The lidar on top of a sweeper needs protection from things it drives under and from people who grab it.

- The sensor's dome is 44 mm across and rises 25 mm above a flat aluminium plinth. A 50 mm collar surrounds its foot.
- It scans all round. The guard may hide at most 30° in all, and nothing straight ahead or straight behind.
- The plinth's top is 74 mm long and at least 124 wide. It has two screw holes, 36.5 mm from the dome's axis, each 35° behind the sideways line. 2.9 mm tapping screws come from below.
- Stand 100 N sideways at its top.
- Rise no more than 50 mm. Indoors, painted; 2,000 a year.

What counts is how little the sensor loses. Two blades stand exactly radially and taper toward the dome like slices of a cake, so each hides only 12°, 24° in all. They carry a 5 mm cap, 15 mm above the dome, and the whole is 45 mm high.

Tapered blades and cap in one piece suit a die casting in A380, which is then drilled and painted. The blades also thin slightly upward for release.

At the foot a blade reaches from 30 to 46 mm radius, outside the sensor's collar, and is 7.7 mm thick at the screw. An 8 mm deep, 2.5 mm pilot hole leaves 2.6 mm of metal on both sides. A 2.3 mm hole suits plastics; in cast aluminium it is about 0.2 mm too tight, and the 2.9 mm screw may seize or snap as it is driven.

With 100 N shared by two blades, the foot sees 50 N × 45 mm, about 14 MPa. Halfway up, where the blade is thinner, it is about 17 MPa. Each foot rocks about its edge, 3.8 mm from the screw, which then pulls about 590 N; that grip is to be tested in the 2.5 mm hole.

The part in build123d (millimetres):

```python
"""Lidar guard."""

import math
from build123d import *

CUT = Mode.SUBTRACT
KEEP = Mode.INTERSECT
BOTH = (1, -1)
GUARD_PILOT = 2.5  # for a tapping screw 2.9 in cast aluminium
GUARD_FOOT, GUARD_HEAD, GUARD_HEIGHT = (30, 46), (20, 26), 45  # inner and outer radius of a blade
GUARD_CAP, GUARD_CAP_T, GUARD_SWEEP, GUARD_WEDGE, GUARD_SCREW_R = (17.5, 15), 5, 35, 12, 36.5  # the blades stand radially, behind the dome's middle, and each hides this wedge
GUARD_HOLE = 8


def tan(degrees):
    return math.tan(math.radians(degrees))


def sin(degrees):
    return math.sin(math.radians(degrees))


def cos(degrees):
    return math.cos(math.radians(degrees))


def paired(points):
    """The points and their mirror images across the second axis."""
    return [(s * p[0], *p[1:]) for p in points for s in BOTH]


def symmetric(half):
    """A closed outline from its half."""
    return [*half, *[(-p[0], *p[1:]) for p in reversed(half) if p[0]]]


def contour(points, grow=0):
    """A wire through corners (u, v) or (u, v, radius), moved outward by grow."""
    corners = [Vector(p[0], p[1]) for p in points]
    turn = math.copysign(1, sum(a.cross(b).Z for a, b in zip(corners, corners[1:] + corners[:1])))
    runs = []
    for k, p in enumerate(points):
        come, go = (corners[k] - corners[k - 1]).normalized(), (corners[(k + 1) % len(points)] - corners[k]).normalized()
        corner = corners[k] + Vector(come.Y + go.Y, -come.X - go.X) * (turn * grow / (1 + come.dot(go)))
        if len(p) < 3 or not p[2]:
            runs.append((corner, None, corner))
            continue
        r = max(p[2] + grow * turn * math.copysign(1, come.cross(go).Z), 0.3)
        half = math.acos(come.dot(go)) / 2
        runs.append((corner - come * r * math.tan(half), corner + (go - come).normalized() * r * (1 / math.cos(half) - 1), corner + go * r * math.tan(half)))
    edges = []
    for (start, middle, end), following in zip(runs, runs[1:] + runs[:1]):
        edges += [Edge.make_three_point_arc(start, middle, end)] if middle else []
        edges += [Edge.make_line(end, following[0])] if (following[0] - end).length > 1e-4 else []
    return Wire(edges)


def shape(plane, points, grow=0):
    return plane * Face(contour(points, grow))


def prism(plane, points, start, end, grow=0, draft=0):
    """The outline from start to end along the plane's normal; it widens toward end by draft."""
    if not draft:
        return Solid.extrude(shape(plane.offset(start), points, grow), plane.z_dir * (end - start))
    return Solid.make_loft([plane.offset(start) * contour(points, grow), plane.offset(end) * contour(points, grow + abs(end - start) * tan(draft))], ruled=True)


def turned(profile, plane=Plane.XY):
    """A body of revolution about the plane's normal, from (radius, height) corners."""
    return plane.location * Solid.revolve(shape(Plane.XZ, profile), 360, Axis.Z)


def blind(d, depth, z=0, way=1, at=(0, 0)):
    """A drilled hole from the face at z, with the drill's point."""
    return turned([(0, z), (d / 2, z), (d / 2, z + way * depth), (0, z + way * (depth + d / 2 / tan(59)))], TOP.shift_origin((*at, 0)))


TOP = Plane.XY


def guard_screws():
    return paired([(GUARD_SCREW_R * cos(GUARD_SWEEP), GUARD_SCREW_R * sin(GUARD_SWEEP))])


def guard_cap():
    """Its back corners are cut off square to the blades."""
    (front, half), r = GUARD_CAP, GUARD_HEAD[0]
    return symmetric([(front, -half, 4), *(((r - v * sin(GUARD_SWEEP)) / cos(GUARD_SWEEP), v, 1) for v in (5, half))])


def guard_arch():
    under = GUARD_HEIGHT - GUARD_CAP_T
    return Solid.make_loft([contour(guard_cap(), GUARD_FOOT[0] - GUARD_HEAD[0]), TOP.offset(under) * contour(guard_cap())], ruled=True)


def guard_blank():
    """A cap between the heads of two thin blades."""
    wedge = [(r, s * r * tan(GUARD_WEDGE / 2)) for r, s in ((GUARD_HEAD[0] - 4, -1), (GUARD_FOOT[1] + 2, -1), (GUARD_FOOT[1] + 2, 1), (GUARD_HEAD[0] - 4, 1))]
    with BuildPart() as cap:
        add(prism(TOP, guard_cap(), GUARD_HEIGHT - GUARD_CAP_T, GUARD_HEIGHT, 0, -2))
        fillet(cap.faces().sort_by(Axis.Z)[-1].edges(), 0.8)
    with BuildPart() as guard:
        for s in BOTH:
            extrude(shape(Plane((0, 0, 0), (s * cos(GUARD_SWEEP), sin(GUARD_SWEEP), 0), (0, 0, 1)), wedge), GUARD_HEIGHT - 0.5, taper=0.6)
        add(turned([(0, 0), (GUARD_FOOT[1], 0), (GUARD_HEAD[1], GUARD_HEIGHT), (0, GUARD_HEIGHT)]), mode=KEEP)
        add(guard_arch(), mode=CUT)
        add(cap.part)
    return guard.part


with BuildPart() as guard:
    add(guard_blank())
    add([blind(GUARD_PILOT, GUARD_HOLE, at=at) for at in guard_screws()], mode=CUT)

result = guard.part
```
